A crane lowers a welded girder star between three welded posts, and the gap at each joint is known only then. This piece fills it.

- Each joint has two facing plates, 260 mm wide and 780 mm high.
- Six M16 bolts cross the gap, 100 mm either side of the centre line, at 80, 390 and 700 mm from the lower edge.
- The gap is nominally 3 mm, and may be anything from 1 to 5 mm.
- The packing must go in and out from the sides with all bolts in place but slack, and without lifting the girder.
- It must support the plates round every bolt. Each joint carries 25 kN vertically: downward the girder's plate stands on a bar on the post, 100 mm wide and level with the plates' lower edge, and upward the bolts' clamping holds it.
- Three joints a year, in a thickness chosen on the day.

Packing that goes in past fitted bolts has to be open on its leading edge. A single piece 260 mm wide would need slots more than 200 mm long to reach the far row of bolts. So I use two strips per joint, one from each side.

Each strip is 70 mm wide and as high as the plates. Its three slots are 17.5 mm wide, open toward the middle of the joint, and end round at the bolt's centre. The bolt sits 30 mm inside the outer edge, which leaves 21 mm of metal beyond the slot to hold the strip together and to push on.

The contact area is about 52,000 mm² a strip, placed where the bolts clamp.

It is laser cut from S235 sheet, drawn at the nominal 3 mm. The same outline is cut from other sheet between 1 and 5 mm to suit the measured gap. Turned half round in its own plane, one shape serves both sides.

CAD program (FreeCAD, mm):

```python
"""Girder shim. It slides in from the side, over the bolts."""

import FreeCAD as App
import Part
from FreeCAD import Vector

TOP = 2770
GIRDER_Z = 1990
GIRDER_H = TOP - GIRDER_Z
JOINT_W = 260
JOINT_BOLT_X = 100
JOINT_ROWS = (80, 390, 700)
SHIM_T, SHIM_W = 3, 70  # picked from 1 to 5 thick, to take up the welding of stand and girders
CLEAR = {3: 3.4, 4: 4.5, 5: 5.5, 6: 6.6, 8: 9, 10: 11, 12: 13.5, 16: 17.5, 20: 22}


def slot(y):
    """A slot that is open to the side, with its round end at the bolt."""
    r = CLEAR[16] / 2
    a, b = Vector(0, y - r, 0), Vector(JOINT_BOLT_X, y - r, 0)
    c, d = Vector(JOINT_BOLT_X, y + r, 0), Vector(0, y + r, 0)
    wire = Part.Wire([
        Part.LineSegment(a, b).toShape(),
        Part.Arc(b, Vector(JOINT_BOLT_X + r, y, 0), c).toShape(),
        Part.LineSegment(c, d).toShape(),
        Part.LineSegment(d, a).toShape(),
    ])
    return Part.Face(wire).extrude(Vector(0, 0, SHIM_T))


shim = Part.makeBox(SHIM_W, GIRDER_H, SHIM_T, Vector(JOINT_W / 2 - SHIM_W, 0, 0))
for y in JOINT_ROWS:
    shim = shim.cut(slot(y))

result = shim
Part.show(result)
```
